On a folding aircraft arm, this piece ends the fixed root and carries the hinge for the moving half, which lifts up to 190 N at 424 mm outboard. Take the centre of the fold face as datum, x outboard along the arm: the root's 35 mm spigot ends at x = -10 and has a 4.2 mm locating hole at x = -46.5 on its -y side; the hinge pin, 6 mm with an 11 mm head that must press on the moving half and not on this piece, runs along z at y = 30.5; the moving knuckle is 14 mm wide over its bushes with an 8 mm radius, and must stop at 0° and 128°. An 8 mm wide hook catches a 4 mm dowel at (-11, -27), lines need a 28 mm way through the middle, and 900 a year work in dust and spray.

The thrust puts 190 × 0.424 = 81 N·m on the joint and about 2 kN on the pin. I mill the fork from 6061-T6 and anodise it.

A 44 mm sleeve, 52 mm long with the flange, takes the spigot in a 35.3 mm bore; the extra 0.3 mm is for epoxy. Four oval windows let surplus epoxy out and show that it has spread. A slit ring with an M4 pinch screw holds the joint as it cures, and a screw in the spigot's hole sets the angle.

The knuckle is 28 mm wide with a 14.2 mm slot. Its upper cheek is bored 11 mm, so the pin's head passes through and presses on the moving half. The lower cheek guides the pin at 6 mm.

The fold face is the open stop. The slot's floor lies 8 / tan 26° = 16.4 mm behind it, where its edge meets the moving half's flank at 128°. The dowel presses into 3.98 mm holes across an 8.2 mm slot.

The part in CadQuery (millimetres):

```python
"""Hinge fork."""

import math
import cadquery as cq

CLEAR = {3: 3.4, 4: 4.5, 5: 5.5, 6: 6.6}  # ISO 273 clearance holes
FOLD_ANGLE = 128
SLEEVE_D, SLEEVE_BORE, WAY_D = 44, 35.3, 28  # the root's spigot is bonded in: the epoxy takes up its scatter
FORK_L = 52
FORK_SEAT = 10
RING_D, RING_L, FLANGE_L, FLANGE_FILLET = 48, 11, 20, 3.2
LUG_W, LUG_OUT, LUG_FILLET, PINCH_Z, SLIT = 16, 31, 8.5, 25.5, 4.4
FORK_WINDOW = (21, 39)
WINDOW_W = 15
PIN_D, PIN_Y, KNUCKLE_R, FORK_W, TONGUE_W, SIDE_PLAY = 6, 30.5, 8, 28, 12, 0.1
STOP_DEPTH = KNUCKLE_R / math.tan(math.radians(180 - FOLD_ANGLE) / 2)
BUSH_FLANGE = (14, 1)
PIN_HEAD = (11, 10)
BRAKE_Z = TONGUE_W / 2 + BUSH_FLANGE[1]  # the bushes' flanges brake the fold with 5 N m; a folded arm pulls back with 3
SLOT_FLOOR, SLOT_Z = 19.3, (-BRAKE_Z, BRAKE_Z + 2 * SIDE_PLAY)
CHEEK_W, CHEEK_OUT, CHEEK_FLOOR = 18, 32, 22.3
LATCH_T = 8
LATCH_Y = 27
LATCH_CATCH = -11
DOWEL_HOLE = 3.98
SPOT_D = 8
CLOCK_SEAT = 23.4
LEAD_IN = 0.5


def block(x0, x1, y0, y1, z0, z1):
    """A box between these faces."""
    return cq.Workplane("XY", origin=(x0, y0, z0)).box(x1 - x0, y1 - y0, z1 - z0, centered=False)


def blend(body, d, radius):
    """Rounds the corners where ears meet a cylinder of diameter d along x."""
    return (
        body.edges("|X")
        .filter(lambda e: abs(math.hypot(e.Center().y, e.Center().z) - d / 2) < 0.01 and abs(e.Center().z) > 1)
        .fillet(radius)
    )


# sleeve, flange with latch cheeks, knuckle and pinch ring
sleeve = cq.Workplane("YZ").circle(SLEEVE_D / 2).extrude(-FORK_L)
flange = (
    cq.Workplane("YZ")
    .circle(SLEEVE_D / 2)
    .extrude(-FLANGE_L)
    .union(block(-FLANGE_L, 0, 0, PIN_Y + KNUCKLE_R, -FORK_W / 2, FORK_W / 2))
    .union(block(-FLANGE_L, 0, -CHEEK_OUT, 0, -CHEEK_W / 2, CHEEK_W / 2))
)
flange = blend(flange, SLEEVE_D, FLANGE_FILLET)
knuckle = cq.Workplane("XY", origin=(0, PIN_Y, -FORK_W / 2)).circle(KNUCKLE_R).extrude(FORK_W)
ring = (
    cq.Workplane("YZ", origin=(-FORK_L, 0, 0))
    .circle(RING_D / 2)
    .extrude(RING_L)
    .union(block(-FORK_L, RING_L - FORK_L, -LUG_W / 2, LUG_W / 2, -LUG_OUT, 0))
)
ring = blend(ring, RING_D, LUG_FILLET)
part = sleeve.union(flange).union(knuckle).union(ring)

# bore
bore, way_r = SLEEVE_BORE / 2, WAY_D / 2
part = part.cut(
    cq.Workplane("XY")
    .polyline([
        (0, 0),
        (0, way_r + LEAD_IN),
        (-LEAD_IN, way_r),
        (-FORK_SEAT, way_r),
        (-FORK_SEAT, bore),
        (LEAD_IN - FORK_L, bore),
        (-FORK_L, bore + LEAD_IN),
        (-FORK_L, 0),
    ])
    .close()
    .revolve(360, (0, 0, 0), (1, 0, 0))
)

# windows
for plane in ("XY", "XZ"):
    part = part.cut(
        cq.Workplane(plane)
        .center(-sum(FORK_WINDOW) / 2, 0)
        .slot2D(FORK_WINDOW[1] - FORK_WINDOW[0], WINDOW_W)
        .extrude(SLEEVE_D / 2 + 1, both=True)
    )

# pinch slit and its screw, clocking screw
ring_x = RING_L / 2 - FORK_L
part = (
    part.cut(block(-FORK_L, 3 - FORK_WINDOW[1], -SLIT / 2, SLIT / 2, -LUG_OUT, 0))
    .cut(cq.Workplane("XZ", origin=(ring_x, -LUG_W / 2, -PINCH_Z)).circle(SPOT_D / 2).extrude(RING_D))
    .cut(cq.Workplane("XZ", origin=(ring_x, 0, -PINCH_Z)).circle(CLEAR[4] / 2).extrude(RING_D))
    .cut(cq.Workplane("XZ", origin=(ring_x, 0, -PINCH_Z)).circle(4 / 2).extrude(-RING_D))
    .cut(cq.Workplane("XZ", origin=(ring_x, -CLOCK_SEAT, 0)).circle(SPOT_D / 2).extrude(RING_D))
    .cut(cq.Workplane("XZ", origin=(ring_x, 0, 0)).circle(4 / 2).extrude(RING_D))
)

# latch slot and dowel
part = part.cut(
    block(-FLANGE_L, 0, -CHEEK_OUT, -CHEEK_FLOOR, -LATCH_T / 2 - SIDE_PLAY, LATCH_T / 2 + SIDE_PLAY)
).cut(cq.Workplane("XY", origin=(LATCH_CATCH, -LATCH_Y, 0)).circle(DOWEL_HOLE / 2).extrude(CHEEK_W, both=True))

# the slot's floor is the folded stop
part = part.cut(
    block(-STOP_DEPTH, KNUCKLE_R, SLOT_FLOOR, SLOT_FLOOR + FORK_W, SLOT_Z[0], SLOT_Z[1])
    .edges("|X")
    .fillet(FLANGE_FILLET)
)

# hinge pin and its head
pin = cq.Workplane("XY", origin=(0, PIN_Y, 0))
part = part.cut(pin.circle(PIN_D / 2).extrude(-FORK_W))
part = part.cut(pin.circle(PIN_HEAD[0] / 2).extrude(FORK_W))

result = part
```
